A rubber flap shuts each inlet in a pool robot's lid, and one long edge of it has to be held down. Design what holds it.

Take the line of the three screws as datum, with the lid's seat as z 0. The screws are 2.9 mm, with 5.5 mm heads, at 55 mm pitch; their pilot holes are in the lid. The flap is 140 mm long and 1.5 thick, and has 5.4 mm holes over the screws. Its edge lies 5 mm behind the line. The inlet begins 11 mm in front of it, and the flap must swing up 55° there. Flow pulls the flap up with at most 3 N, spread along its length. The rubber must not be crushed or creep out from under the screws. Chlorinated water. 40,000 a year.

If the screws clamped the rubber, it would creep and they would loosen. So the strip has three collars, 5.2 mm across and 1.5 long, that stand through the flap's holes on the lid. The screws pull plastic on plastic, and the flap is held by its holes, flat under the strip.

The bar is 124 x 8 mm and 2 thick. It covers 4 mm in front of the screws, which leaves 7 mm of free rubber before the inlet in which to bend. Its corners are rounded.

With 3 N spread along it, it lifts by about 0.1 mm between screws at ABS's 2.2 GPa, so two millimetres are enough. ABS also stands the pool's chlorine. Injection moulding makes bar, collars and the 3.2 mm screw holes in one shot, with draft on each, and nothing is left to drill.

The model, in build123d:

```python
"""Flap strip. Holds the flap's edge down; its collars stand in the flap's holes, so that the screws clamp no rubber."""

import math
from build123d import *

draft = 1
pin_draft = 0.55
clear_d = {2.9: 3.2, 3.5: 3.9, 4.2: 4.6}
inlet_at = (55, 75)
flap_t = 1.5
flap_screw_y = 53
flap_pitch = 55
strip_size = (124, 8, 2)


def slope(degrees):
    return math.tan(math.radians(degrees))


def outline(*points):
    """A face through the corners (x, y); a third number rounds that corner."""
    face = Face(Wire.make_polygon([p[:2] for p in points]))
    for x, y, r in (p for p in points if len(p) == 3 and p[2] > 0):
        face = face.fillet_2d(r, [face.vertices().sort_by_distance((x, y, 0))[0]])
    return face


def rect(w, l, r=0):
    return outline(*[(sx * w / 2, sy * l / 2, r) for sx, sy in ((1, 1), (-1, 1), (-1, -1), (1, -1))])


def between(*faces):
    return Solid.make_loft([f.outer_wire() for f in faces], ruled=True)


def slab(w, l, start, end, r=0, taper=0, at=(0, 0), plane=Plane.XY):
    """A block, w x l at start, that narrows by its taper toward end."""
    step = abs(end - start) * slope(taper)
    far = rect(w - 2 * step, l - 2 * step, r and max(r - step, 0.3))
    return between(plane * Pos(*at, start) * rect(w, l, r), plane * Pos(*at, end) * far)


def rod(d, start, end, taper=0, at=(0, 0), plane=Plane.XY):
    """A round pin, d across at start, that narrows by its taper toward end."""
    length = abs(end - start)
    base = Plane(plane.from_local_coords((*at, start)), x_dir=plane.x_dir, z_dir=plane.z_dir * (end - start))
    return Solid.make_cone(d / 2, d / 2 - length * slope(taper), length, base) if taper else Solid.make_cylinder(d / 2, length, base)


flap_screws = [(inlet_at[0] + k * flap_pitch, flap_screw_y) for k in (-1, 0, 1)]
flap_hole_d = 5.4

places = [(x - inlet_at[0], 0) for x, y in flap_screws]
length, width, t = strip_size
with BuildPart() as strip:
    add(slab(length, width, flap_t, flap_t + t, 3, draft))
    add([rod(flap_hole_d - 0.2, flap_t, 0, draft, at) for at in places])
    add([rod(clear_d[2.9], 0, flap_t + t, -pin_draft, at) for at in places], mode=Mode.SUBTRACT)

result = strip.part
```
